- Houses two circuit boards on the turning column of an industrial robot, in coolant spray and weld spatter (IP65), beside motor cables that radiate noise.
- Datum: centre of the mounting face, z outward, mm.
- Column: two M6 screws at (−60, 0) and (40, 0), driven from inside; their heads are 6 high.
- Main board: 148 × 68 × 1.6, centred at x −17; M3 screws at ±69.5/±29.5 and (0, 7) from its centre. Its seven sockets have shoulders 25.2 above the board's top, which seal against the lid's underside.
- Memory board: 26 × 56 × 1.6, centred at x 76; M3 screws at y ±23.
- Lid: flat sheet on a 1 mm gasket pressed to 0.8; M4 screws at (±96, ±40) and (0, ±41.5).
- 1,000 a year.

A metal box screens the boards and takes the cable screens through lid and sockets. I choose an A356 sand casting: one tight piece without welds, from a pattern that costs far less than a die at this volume. Left bare, the two 6.6 mm screw holes in the floor would miss IP65: coolant that creeps behind the box would get in past the screws. So a closed 3 mm bead of coolant-resistant sealant goes round each hole on the mounting face just before the box is screwed on. A box that has been taken off needs fresh beads on clean faces.

The heights follow from the screws inside. The floor is 6 mm thick and the M6 heads rise to 12, so the boards stand on posts at 16, which leaves 4 mm under them. The sockets then put the lid at 16 + 1.6 + 25.2 = 42.8 mm; less 0.8 for the gasket, the rim is milled at 42.

Walls of 8 mm hold the lid's M4 threads without separate bosses. The outside is 204 × 92 mm, and the boards keep at least 2 mm from the walls. All walls have 1.5° of draft. The posts taper from 10 to about 8 mm and are faced before tapping, so that each board lies flat. The main board's four corner posts stand only 1.5 to 2.5 mm from the walls at the floor, and sand that thin would break away in the mould. So these gaps are cast solid from the floor up to 14 mm, which stays 2 mm below the board. The sand that remains above them, between wall and post, is at least 2.3 mm thick and only 4 mm deep, short enough to hold.

CAD program (CadQuery, mm):

```python
"""Converter box."""

import math
import cadquery as cq

PITCH = {3: 0.5, 4: 0.7}
CLEARANCE = {6: 6.6}
DRAFT = 1.5
DRILL_POINT = 140

# resolver converter and data memory
LENGTH, WIDTH, DEPTH = 204, 92, 42
WALL, FLOOR, POST = 8, 6, 16
LID, GASKET = 2, 1
BOARD_X, MEMORY_X = -17, 76


def both_sides(*spots):
    return [(x, side * y) for x, y in spots for side in (1, -1)]


RDC_SCREWS = [(-60, 0), (40, 0)]
RDC_LID_SCREWS = both_sides((-96, 40), (0, 41.5), (96, 40))
BOARD_SCREWS = both_sides((-69.5, 29.5), (69.5, 29.5)) + [(0, 7)]
MEMORY_SCREWS = both_sides((0, 23))
BOARD_SEATS = [(BOARD_X + x, y) for x, y in BOARD_SCREWS] + [(MEMORY_X + x, y) for x, y in MEMORY_SCREWS]


def prism(length, width, radius, plane, height):
    """A rounded rectangle on a plane, extruded with draft."""
    outline = cq.Sketch().rect(length, width).vertices().fillet(radius)
    return cq.Workplane(plane).placeSketch(outline).extrude(height, taper=DRAFT)


def tapped(size, length, grip, z, spots):
    """Tapped holes that go down from height z, with the drill that goes first."""
    pitch = PITCH[size]
    depth = math.ceil(length - grip + 1.5 * pitch)
    r = size / 2
    drill = round(size - pitch, 2) / 2
    drilled = depth + 3 * pitch
    point = drill / math.tan(math.radians(DRILL_POINT / 2))
    hole = (
        cq.Workplane("XZ")
        .polyline([(0, 0.5), (r, 0.5), (r, -depth), (drill, -depth), (drill, -drilled), (0, -drilled - point)])
        .close()
        .revolve(360, (0, 0, 0), (0, 1, 0))
        .val()
    )
    return cq.Workplane("XY", origin=(0, 0, z)).pushPoints(spots).eachpoint(lambda loc: hole.moved(loc), True)


# casting
rim = cq.Plane(origin=(0, 0, DEPTH + 2), xDir=(1, 0, 0), normal=(0, 0, -1))
body = prism(LENGTH, WIDTH, 8, rim, DEPTH + 2)
body = body.cut(prism(LENGTH - 2 * WALL, WIDTH - 2 * WALL, 5, rim, DEPTH + 2 - FLOOR))

post = cq.Solid.makeCone(5, 4, POST + 2 - FLOOR)
body = body.union(
    cq.Workplane("XY", origin=(0, 0, FLOOR)).pushPoints(BOARD_SEATS).eachpoint(lambda loc: post.moved(loc), True)
)

for length, x in ((18, -89.5), (12, 52.5)):  # solid between the main board's corner posts and the walls, up to 2 below the board
    for y in (33, -33):
        body = body.union(prism(length, 19, 5, cq.Plane(origin=(x, y, FLOOR - 2)), POST - FLOOR))

# rim
body = body.cut(
    cq.Workplane("XY", origin=(0, 0, DEPTH)).box(LENGTH + 10, WIDTH + 10, 3, centered=(True, True, False))
)

# tops of the posts
body = body.cut(cq.Workplane("XY", origin=(0, 0, POST)).pushPoints(BOARD_SEATS).circle(6).extrude(2.5))

# board screws
body = body.cut(tapped(3, 8, 1.6, POST, BOARD_SEATS))

# lid screws
body = body.cut(tapped(4, 12, LID + GASKET, DEPTH, RDC_LID_SCREWS))

# screws into the column
body = body.cut(  # a bead of sealant goes round each on the mounting face
    cq.Workplane("XY", origin=(0, 0, -1)).pushPoints(RDC_SCREWS).circle(CLEARANCE[6] / 2).extrude(FLOOR + 1.5)
)

result = body
```
